This stub joins a drone's left tailplane to its tapering fuselage. Datum: the tailplane root's trailing edge, x forward, y outboard, z up, 8 mm above the fuselage's seam plane.

- Tailplane root at y = 0: symmetrical section, chord 153 mm, 11% thick, trailing edge 1 mm.
- Fuselage skin near z = 0: about y = −53 at x = 18, where the fuselage ends; −47 at x = 68; −41 at x = 138; −35 at x = 203.
- A spar tube of 8 mm runs through along y at x = 68 and takes the bending.
- A servo lead with its 8 × 6 mm plug, whose corners are rounded to 2 mm (8.5 mm across them), passes at x = 112.
- Bonded to skin, spar and tailplane, with a 0.16 mm glue line at the skin.
- Load: a 20 N push at the tailplane's tip, 264 mm outboard.
- Outdoor use, in the airframe's colour; 100 a year.

The root's trailing edge lies 18 mm behind the end of the fuselage, so a straight stub would have nothing to land on there. The section therefore moves forward as it goes inboard. Where it meets the skin, its trailing edge has come nearly 30 mm forward and its nose over 20 mm, and its thickness has grown from 17 to about 25 mm. That also widens the glued foot.

Such a double-curved hollow shape, at 100 a year, suits nylon powder printing, followed by paint. The fuselage's form, grown by the glue line, is cut from the inner end.

Walls are 1.6 mm, measured in the plane of each section. Near the skin the nose sweeps forward at some 50 degrees, so its wall is only about 1 mm thick there, which powder printing can still make. The last 24 mm before the trailing edge is solid. A 3 mm face closes the outer end and gives the tailplane a flat to bond to, while the inner end is open and lets the powder out. The spar has an 8.2 mm sleeve and the lead a 10 mm one. Each is tied to both skins by a 1.6 mm web, so the spar's load reaches the shell.

The model, in CadQuery:

```python
"""Left tail fairing."""

import math
import cadquery as cq

UPPER, LOWER = 1, -1
BOND = 0.16  # glue line between two shells, and between a shell and what is bonded to it
PLAY = 0.2  # on the size of a printed or laser-cut seat
AXIS_Z = 260  # height above the ground of the fuselage's thrust line, which lies in its seam plane
NOSE_X, TAIL_X = 390, -900
HULL = [  # x, half width, height above and below the thrust line, fullness above and below (2 is an ellipse)
    (TAIL_X, 35, 35, 35, 2, 2), (-850, 41, 48, 37, 2.3, 2.1), (-780, 47, 59, 42, 2.4, 2.2), (-650, 59, 72, 54, 2.6, 2.3),
    (-450, 80, 86, 74, 2.7, 2.4), (-250, 100, 94, 86, 2.7, 2.5), (-50, 112, 98, 88, 2.6, 2.5), (80, 113, 99, 87, 2.6, 2.5),
    (180, 105, 95, 80, 2.5, 2.4), (260, 91, 86, 69, 2.4, 2.3), (320, 72, 72, 56, 2.3, 2.2), (365, 49, 52, 42, 2.1, 2.1), (NOSE_X, 32, 32, 32, 2, 2)]
STATIONS = [TAIL_X, -885, -868, -850, -828, -805, -780, *range(-750, 151, 50), 180, 210, 235, 260, 280, 300, 320, 335, 350, 365, 378, NOSE_X]
HULL_DRAFT = 2  # at the parting
RIB_TAIL = 24
FAIRING_WALL, FAIRING_FACE = 1.6, 3
TAILPLANE_X, TAILPLANE_Y, TAILPLANE_Z = -918, 88, AXIS_Z + 8
TAILPLANE = [(0, 153, 1), (250, 106, 1), (258, 100, 0.85), (264, 84, 0.45)]  # y, chord, thickness factor
TAIL_FOIL = (0.11, 0, 0.5)
TAIL_FAIRING = [(0, 0, 0, 1), (16, 5, -3, 1.05), (32, 16, -12, 1.25), (46, 34, -24, 1.6), (64, 50, -36, 1.7)]
FLAP_X = 38
TAIL_SPAR_X = 68
TAIL_SPAR_D = 8
ROD_LENGTH = 58
SERVO_LEAD_X = 16
LEAD_HOLE = 10
BODY = cq.Vector(0, 0, AXIS_Z)
TAIL = cq.Vector(TAILPLANE_X, TAILPLANE_Y, TAILPLANE_Z)


def curve(points):
    return cq.Edge.makeSpline(points, parameters=list(range(len(points))))


def closed(*chains):
    """A face bounded by smooth curves through these chains of points, joined by straight lines."""
    edges = []
    for chain, following in zip(chains, [*chains[1:], chains[0]]):
        if len(chain) > 1:
            edges.append(curve(chain))
        if (chain[-1] - following[0]).Length > 1e-6:
            edges.append(cq.Edge.makeLine(chain[-1], following[0]))
    return cq.Face.makeFromWires(cq.Wire.assembleEdges(edges))


def loft(faces):
    return cq.Workplane(obj=cq.Solid.makeLoft([face.outerWire() for face in faces]))


def hull_row(x):
    """The sizes of HULL at x, on curves that never overshoot its rows."""
    rates = [[(v - u) / (b[0] - a[0]) for u, v in zip(a, b)] for a, b in zip(HULL, HULL[1:])]
    slopes = [rates[0], *([2 * p * q / (p + q) if p * q > 0 else 0 for p, q in zip(a, b)] for a, b in zip(rates, rates[1:])), rates[-1]]
    k = min(max(sum(row[0] <= x for row in HULL) - 1, 0), len(HULL) - 2)
    step = HULL[k + 1][0] - HULL[k][0]
    t = (x - HULL[k][0]) / step
    return [(1 + 2 * t) * (1 - t) ** 2 * a + t * (1 - t) ** 2 * step * p + t * t * (3 - 2 * t) * b + t * t * (t - 1) * step * q
            for a, b, p, q in zip(HULL[k], HULL[k + 1], slopes[k], slopes[k + 1])][1:]


def hull_point(x, half, turn):
    """A point of the upper or lower skin; turn runs from 0 at the left seam to 180 at the right."""
    width, up, down, full_up, full_down = hull_row(x)
    height, full = (up, full_up) if half == UPPER else (down, full_down)
    c, s = math.cos(math.radians(turn)), math.sin(math.radians(turn))
    r = (abs(c) ** full + abs(s) ** full) ** (-1 / full)
    return cq.Vector(x, (width - math.tan(math.radians(HULL_DRAFT)) * height * r * s) * r * c, half * height * r * s)


def hull_normal(x, half, turn):
    along = hull_point(x + 1, half, turn) - hull_point(x - 1, half, turn)
    across = hull_point(x, half, turn + 0.1) - hull_point(x, half, turn - 0.1)
    return across.cross(along).normalized() * half


def hull_line(x, half, inset=0, count=16):
    """Points from seam to seam at x, so far inside the skin."""
    points = []
    for k in range(count + 1):
        normal = hull_normal(x, half, 180 * k / count)
        inward = cq.Vector(0, normal.y, normal.z if 0 < k < count else 0)
        points.append(hull_point(x, half, 180 * k / count) - inward * (inset / inward.Length ** 2))
    return points


def hull_body(inset):
    return loft([closed(hull_line(x, UPPER, inset), hull_line(x, LOWER, inset)[::-1]) for x in STATIONS])


TAIL_LEAD_X = FLAP_X + ROD_LENGTH + SERVO_LEAD_X


def foil_point(chord, foil, half, share):
    """A NACA four-digit section in the XZ plane, from its trailing edge; share is measured from the leading edge."""
    thick, camber, edge = foil
    line = camber * (0.8 * share - share ** 2) / 0.16 if share < 0.4 else camber * (0.2 + 0.8 * share - share ** 2) / 0.36
    depth = 5 * thick * (0.2969 * math.sqrt(share) - 0.126 * share - 0.3516 * share ** 2 + 0.2843 * share ** 3 - 0.1036 * share ** 4)
    return cq.Vector(chord * (1 - share), 0, chord * (line + half * depth) + half * edge * share)


def foil_line(chord, foil, half, y=0, inset=0, tail=0, count=16):
    """Points from the leading edge back to x = tail, so far inside the surface."""
    points = [cq.Vector(chord - inset, y, 0)]
    for k in range(1, count + 1):
        share = (1 - tail / chord) * (k / count) ** 2
        point = foil_point(chord, foil, half, share)
        along = (foil_point(chord, foil, half, share + 1e-5) - point).normalized()
        inward = cq.Vector(-along.z, 0, along.x) * half if k < count else cq.Vector(0, 0, half / along.x)
        points.append(point + inward * inset + cq.Vector(0, y, 0))
    return points


def foil_face(chord, foil, y=0, inset=0, tail=0):
    return closed(foil_line(chord, foil, UPPER, y, inset, tail)[:0:-1] + foil_line(chord, foil, LOWER, y, inset, tail))


def fairing(rows, chord, foil, start, place, sleeves):
    """A hollow stub that flares from a root section at y = start into the fuselage. place: where it lies; sleeves: x, z and bore."""
    def section(depth, nose, tail, factor, inset=0, cut=0):
        length = chord + nose + tail
        grown = (foil[0] * factor * chord / length, foil[1] * chord / length, foil[2])
        return foil_face(length, grown, start - depth, inset, cut).moved(cq.Location(cq.Vector(-tail, 0, 0)))

    room = loft([section(*row, FAIRING_WALL, RIB_TAIL)
                 for row in ((FAIRING_FACE, *rows[0][1:]), *rows[1:-1], (rows[-1][0] + 1, *rows[-1][1:]))])
    for x, z, d in sleeves:
        web = cq.Workplane("XZ", origin=(x, 0, z)).rect(FAIRING_WALL, AXIS_Z).extrude(AXIS_Z, both=True)  # a web from skin to skin
        sleeve = cq.Workplane("XZ", origin=(x, 0, z)).circle(d / 2 + FAIRING_WALL).extrude(AXIS_Z, both=True)
        room = room.cut(sleeve.union(web))

    stub = loft([section(*row) for row in rows]).cut(room).cut(hull_body(-BOND).translate(BODY - place))
    for x, z, d in sleeves:
        stub = stub.cut(cq.Workplane("XZ", origin=(x, 0, z)).circle(d / 2).extrude(AXIS_Z, both=True))
    return stub


def make_left_tail_fairing():
    return fairing(TAIL_FAIRING, TAILPLANE[0][1], TAIL_FOIL, 0, TAIL, [(TAIL_SPAR_X, 0, TAIL_SPAR_D + PLAY), (TAIL_LEAD_X, 0, LEAD_HOLE)])


result = make_left_tail_fairing()
```
